- Keeps fingers out of a belt reduction that runs at 3,000 rpm beside a linear axis.
- Datum: the drive shaft's axis and the face of the motor plate. The plate is 72 mm wide and runs from -36 to +104.
- Large pulley with belt: 63 mm across at 0; a screw's head there reaches 37 mm up.
- A bearing support at 72: 65 mm across the plate, 38.5 mm high.
- Fixing: two hexagon spacers with M4 threads, 6 mm across flats, at 41 and ±28.5, their tops 35 mm up.
- It moves with the plate, by up to 1 mm away from the drive shaft.
- It should stay within 48 mm of the plate, so as not to stand out past the axis's body.
- It comes off with a key for belt setting. 400 a year, indoors.

A deep box with closed corners would need five faces bent and welded in sheet, each time by hand. One simple ABS moulding does it in a shot, and over the years at 400 each the mould can pay its way, as long as it has no slides.

So everything draws one way: sides with 0.5 degrees of draft, holes and bosses along the pull, and the parting at the rim. The rim matches the plate, 140 x 72. The height is 41 and the wall 2 mm, which leaves 39 inside over the 38.5 mm support.

Two short bosses reach down 4 mm to the spacers, so the screws clamp plastic against metal and don't bend the top. They are 6.8 mm at the tip, about as wide as the spacers, with 4.5 mm holes. The top's edge is rounded over 4 mm, and fillets inside help the plastic flow.

CAD program (build123d, mm):

```python
"""Guard. The origin is the middle of its open side."""

from math import radians, tan
from build123d import *

CLEAR = {3: 3.4, 4: 4.5, 5: 5.5, 6: 6.6}
GUARD_L = 140
GUARD_W = 72
GUARD_H = 41
GUARD_MID = (GUARD_L - GUARD_W) / 2  # from the drive shaft
GUARD_WALL, GUARD_BLEND, BOSS_TIP_D, BOSS_ROOT_D = 2, 0.8, 6.8, 7
GUARD_EDGE_W, GUARD_EDGE_H = 4, 2
GUARD_DRAFT = 0.5
GUARD_SCREW_AT, GUARD_SCREW_PITCH = 41, 57  # from the drive shaft; between the two, across the plate
STANDOFF_L = 35
UP = (0, 0, 1)
RIGHT = (1, 0, 0)
BACK = (0, 1, 0)
ON = (Align.CENTER, Align.CENTER, Align.MIN)
BOTH = (-1, 1)
GUARD_SCREWS = [(GUARD_SCREW_AT, s * GUARD_SCREW_PITCH / 2) for s in BOTH]


def facing(point, way):
    """A place whose z points the given way."""
    return Plane(point, x_dir=BACK if way[0] else RIGHT, z_dir=way).location


def drill(points, way, d, depth):
    with Locations(*[facing(p, way) for p in points]):
        Cylinder(d / 2, depth, align=ON, mode=Mode.SUBTRACT)


def guard_form(inset):
    """The guard's outside, or its room: drafted sides, and a shallow round edge."""
    top, edge = GUARD_H - inset, GUARD_H - GUARD_EDGE_H - inset / 2
    with BuildPart() as form:
        for plane, size, mode in ((Plane.XZ, GUARD_L, Mode.ADD), (Plane.YZ, GUARD_W, Mode.INTERSECT)):
            rim = size / 2 - inset
            side = rim - edge * tan(radians(GUARD_DRAFT))
            with BuildSketch(plane):
                with BuildLine():
                    Polyline((0, 0), (rim, 0), (side, edge))
                    TangentArc((side - GUARD_EDGE_W, top), (side, edge), tangent=(1, 0))
                    Line((side - GUARD_EDGE_W, top), (0, top))
                    mirror(about=Plane.YZ)
                make_face()
            extrude(amount=GUARD_L, both=True, mode=mode)
        if inset:
            fillet(form.edges().filter_by_position(Axis.Z, inset, GUARD_H), GUARD_BLEND)
    return form.part


screws = [(x - GUARD_MID, y, STANDOFF_L) for x, y in GUARD_SCREWS]
with BuildPart() as guard:
    add(guard_form(0))
    add(guard_form(GUARD_WALL), mode=Mode.SUBTRACT)
    with Locations(*screws):  # bosses that stand on the standoffs
        Cone(BOSS_TIP_D / 2, BOSS_ROOT_D / 2, GUARD_H - GUARD_WALL - STANDOFF_L, align=ON)
    fillet(guard.faces().filter_by(GeomType.CONE).edges().filter_by_position(Axis.Z, STANDOFF_L + 1, GUARD_H), GUARD_WALL / 4)
    drill(screws, UP, CLEAR[4], GUARD_H - STANDOFF_L)

result = guard.part
```
